- Holds the rear left motor of a racing quadcopter. From the frame's middle, x forward, y left, the motor axis is at (−84, 81.5).
- Motor: M3 screws on a 16 to 19 mm circle, 15 N of upward thrust, 0.2 N m. A crash brings 30 N.
- The root is clamped between two flat plates by M3 screws at (−15.25, 15.25) and (−27, 25.5). Three other arms fill the other quadrants.
- A battery strap, 20 × 1.5 mm, must slide under the root along y, centred on x = 0.
- Board screws need room in the root: a 5.7 mm head at (−10, 10) and an M2 tip at (−12.75, 12.75).
- A clip-on side blade grips the motor seat by a tongue toward +y, 16.5 mm from the axis, and by a square-cornered lobe toward −x, 12.7 mm long. Both are 5.6 mm wide at the tip.
- It must insulate. 150 a year.

Bending at the outer screw decides the thickness. The motor is 80 mm away, and the 9.5 mm shank loses 3.1 mm to the hole. At 5 mm thick, thrust gives 15 × 80 / 26.7 = 45 MPa and the crash 90 MPa. Phenolic laminate bears roughly 100 MPa, so the crash case must be tested. The sheet insulates but is soft: the tip rises about 3 mm at full thrust.

The arm is routed along the sheet's grain, underside up, because the strap pocket is there. The pocket is a quarter of a 22 mm wide tunnel, 2.5 mm deep. It ends inboard of the inner screw, where the bending has died away.

The motor seat has four lobes, with a radial slot in each for the range of screw circles. Two of them form the blade's tongue and catch. The root's two straight edges stop 0.05 mm short of the frame's centrelines, so neighbouring arms stop each other from swinging.

The model, in CadQuery:

```python
"""Rear left arm, turned 135 degrees clockwise about the frame's middle, so that it lies along +x, as the grain runs. The frame's middle is the origin, and the arm's underside is z = 0."""

from math import cos, radians, sin, sqrt
import cadquery as cq

ARM_T = 5
M3_CLEAR = 3.2
M2_CLEAR = 2.2
M3_CLOSE = 3.1  # in the arms, which the screws locate
STACK_LARGE, STACK_AIO, STACK_SMALL = 30.5, 25.5, 20  # standard squares of flight controller stacks
REAR_SCREW = (-27, 25.5)
INNER_SCREW = STACK_LARGE / 2  # a large stack's own long M3 screws take these places, one at a time, and clamp the arms as well
MOTOR_Y = 81.5
REAR_MOTOR = (-84, MOTOR_Y)
SHANK_W = 9.5
REAR_SWEEP = 135
REAR_SHANK_L = (69.5, 67.5)
ROOT = 12  # the roots face each other along this length
ROOT_GAP = 0.1  # closes when a crash swings an arm
HEAD_ROOM_D = 6  # in each root, for the head of a small stack's M3 screw
ROOT_TIP_R, ROOT_R = 2, 3
ROOT_FLARE, ROOT_BLEND_R = 1, 8  # the shank widens from just beyond the outer screw
LOBE_L, LOBE_SHORT_L, LOBE_HEEL = 14.5, 12.5, 1
TONGUE_L, TONGUE_R = 16.5, 2.5  # the side lobe reaches past the motor into the side blade's socket
CATCH_L, CATCH_R = 12.7, 0.3  # the end lobe: its square inboard corner is the catch for the side blade's barb
LOBE_ROOT_W, LOBE_TIP_W = 7.6, 5.6
LOBE_R, WAIST_R, ARMPIT_R = 2.2, 3, 1.5
MOTOR_PCD = (16, 19)  # standard M3 patterns of 22xx motors: 16 x 16, 16 x 19 and 19 x 19 across
MOTOR_SLOT_W = M3_CLEAR
MOTOR_RELIEF_D = 5
STRAP_W = 20
POCKET_W, POCKET_DEPTH, POCKET_R = STRAP_W + 2, 2.5, 1  # tunnel in the arms' undersides; the strap slides through the closed frame
WAIST_Y = 18
WAIST_X = -9
EAR_R = 4.75


def polar(start, length, angle):
    return (start[0] + length * cos(radians(angle)), start[1] + length * sin(radians(angle)))


def rounded(corners):
    """An outline through corners (x, y, radius)."""
    points = [corner[:2] for corner in corners]
    outline = cq.Sketch().polygon(points + points[:1])
    for x, y, radius in corners:
        outline = outline.reset().vertices(cq.selectors.NearestToPointSelector((x, y, 0))).fillet(radius)
    return outline.reset()


def pad_corners():
    """The four-lobed motor pad about its axis, anticlockwise from the short lobe, which points to -y."""
    corners = []
    for angle, length, radii in ((270, LOBE_SHORT_L, (LOBE_R, LOBE_R)), (0, CATCH_L, (CATCH_R, LOBE_R)),
                                 (90, TONGUE_L, (TONGUE_R, TONGUE_R)), (180, LOBE_L, (LOBE_R, LOBE_R))):
        tip = polar((0, 0), length, angle)
        corners += [(*polar(tip, LOBE_TIP_W / 2, angle + turn), radius) for turn, radius in zip((-90, 90), radii)]
        corners += [(*polar((0, 0), LOBE_ROOT_W / sqrt(2), angle + 45), WAIST_R)]
    return corners


motor = REAR_MOTOR
screw = REAR_SCREW
angle = REAR_SWEEP
shank_l = REAR_SHANK_L

seam = ROOT_GAP / 2
flank, inside = polar(screw, SHANK_W / 2, angle - 90), polar(screw, SHANK_W / 2, angle + 90)
pad = [(-LOBE_HEEL, -LOBE_SHORT_L, LOBE_R), *pad_corners()[1:-1]]
corners = [
    (-seam, seam, ROOT_TIP_R), (-ROOT, seam, ROOT_R),
    (*polar(inside, -EAR_R, angle), ROOT_BLEND_R), (*polar(inside, shank_l[0], angle), ARMPIT_R),
    *[(motor[0] - x, motor[1] + y, radius) for x, y, radius in pad],
    (*polar(flank, shank_l[1], angle), ARMPIT_R), (*polar(flank, ROOT_FLARE, angle), ROOT_BLEND_R),
    (WAIST_X, WAIST_Y, ROOT_BLEND_R), (-seam, ROOT, ROOT_TIP_R)]

pocket = cq.Workplane("XY").box(POCKET_W, 4 * WAIST_Y, 2 * POCKET_DEPTH).edges("|Y").fillet(POCKET_R)

result = (
    cq.Workplane("XY")
    .placeSketch(rounded(corners[::-1]))  # anticlockwise
    .extrude(ARM_T)
    .pushPoints([(-INNER_SCREW, INNER_SCREW), screw])
    .circle(M3_CLOSE / 2)
    .cutThruAll()
    .pushPoints([(-STACK_SMALL / 2, STACK_SMALL / 2)])
    .circle(HEAD_ROOM_D / 2)
    .cutThruAll()
    .pushPoints([(-STACK_AIO / 2, STACK_AIO / 2)])  # room for the tip of an all-in-one board's screw
    .circle(M2_CLEAR / 2)
    .cutThruAll()
    .center(*motor)
    .circle(MOTOR_RELIEF_D / 2)
    .polarArray(sum(MOTOR_PCD) / 4, 0, 360, 4)
    .slot2D((MOTOR_PCD[1] - MOTOR_PCD[0]) / 2 + MOTOR_SLOT_W, MOTOR_SLOT_W)
    .cutThruAll()
    .cut(pocket)
    .rotate((0, 0, 0), (0, 0, 1), -angle)
)
```
